At each corner of a generator set's fuel tank one of these ties the tank's end to the upright wall of the steel tray in which it lies, which makes 1,600 a year. Measured from the tank's end face and from the weld seam across it, the face is flat up to 105 mm above the seam; the tray's wall stands square to it, 6 mm beyond the tank's edge, runs on for at least 55 mm past the end, and has level slots, 11 mm high and 17 mm or more long, 32 mm out and 40 and 80 mm up. The full tank weighs about 210 kg, so that in a 2 g jolt each of the four takes 210 x 9.81 x 2 / 4 = 1.03 kN in any direction.

Two faces at a right angle have to be joined, so the lug is a folded angle of S235: one leg is welded to the tank's end, the other bolted to the tray.

A sideways jolt decides the thickness, because it bends the bolted leg over the 32 mm between bolts and tank. Through the two holes 58 mm of the 80 mm height remain: 1,030 x 32 / (58 x 4.76² / 6) = 150 MPa. In the tank's own 2.66 mm sheet it would be 482 MPa, and the lug would yield.

The welded leg is 55 mm long and laps the tank's end by 49 mm. The bolted leg is 48 mm long and stays inside the tray. At 80 mm the lug fits on the flat, clear of seam and bend. Its 11 mm holes are round, since the tray's slots take up the tank's tolerance in length. They lie 20 mm above and below the middle, so that one lug, turned over, fits all four corners.

The part in CadQuery (millimetres):

```python
"""Tank lug.

The tank's end face is at x = -62, and y counts from the tray's middle. z = 0 is the lug's middle, 60 mm above the seam.
LUG_Z and the heights in LUG_BOLTS count from the floor, 135 mm below the seam.
"""

import cadquery as cq

RAIL_T = 4.76
WEB_Y = 314
TRAY_IN = WEB_Y - RAIL_T
TANK_X = (-1760, -62)
LUG_Z, LUG_BOLTS = (155, 235), [(-30, 175), (-30, 215)]


def bend_radius(t):
    return 2 if t < 2 else 4 if t < 4 else 6 if t < 6 else 10


CLEARANCE = {2.9: 3.4, 4: 4.5, 4.2: 5, 5: 5.5, 6: 6.6, 8: 9, 10: 11, 12: 13.5}

middle = sum(LUG_Z) / 2
x, y, r = TANK_X[1], TRAY_IN, bend_radius(RAIL_T)

# Folded sheet
lug = (
    cq.Workplane("XY", origin=(0, 0, LUG_Z[0] - middle))
    .polyline([
        (x + 48, y),
        (x, y),
        (x, y - 55),
        (x + RAIL_T, y - 55),
        (x + RAIL_T, y - RAIL_T),
        (x + 48, y - RAIL_T),
    ])
    .close()
    .extrude(LUG_Z[1] - LUG_Z[0])
)
lug = lug.edges("|Z").edges(cq.selectors.NearestToPointSelector((x, y, 0))).fillet(r + RAIL_T)
lug = lug.edges("|Z").edges(cq.selectors.NearestToPointSelector((x + RAIL_T, y - RAIL_T, 0))).fillet(r)

# Bolt holes
bolts = (
    cq.Workplane("XZ", origin=(0, WEB_Y, 0))
    .pushPoints([(u, z - middle) for u, z in LUG_BOLTS])
    .circle(CLEARANCE[10] / 2)
    .extrude(WEB_Y)
)

result = lug.cut(bolts)
```
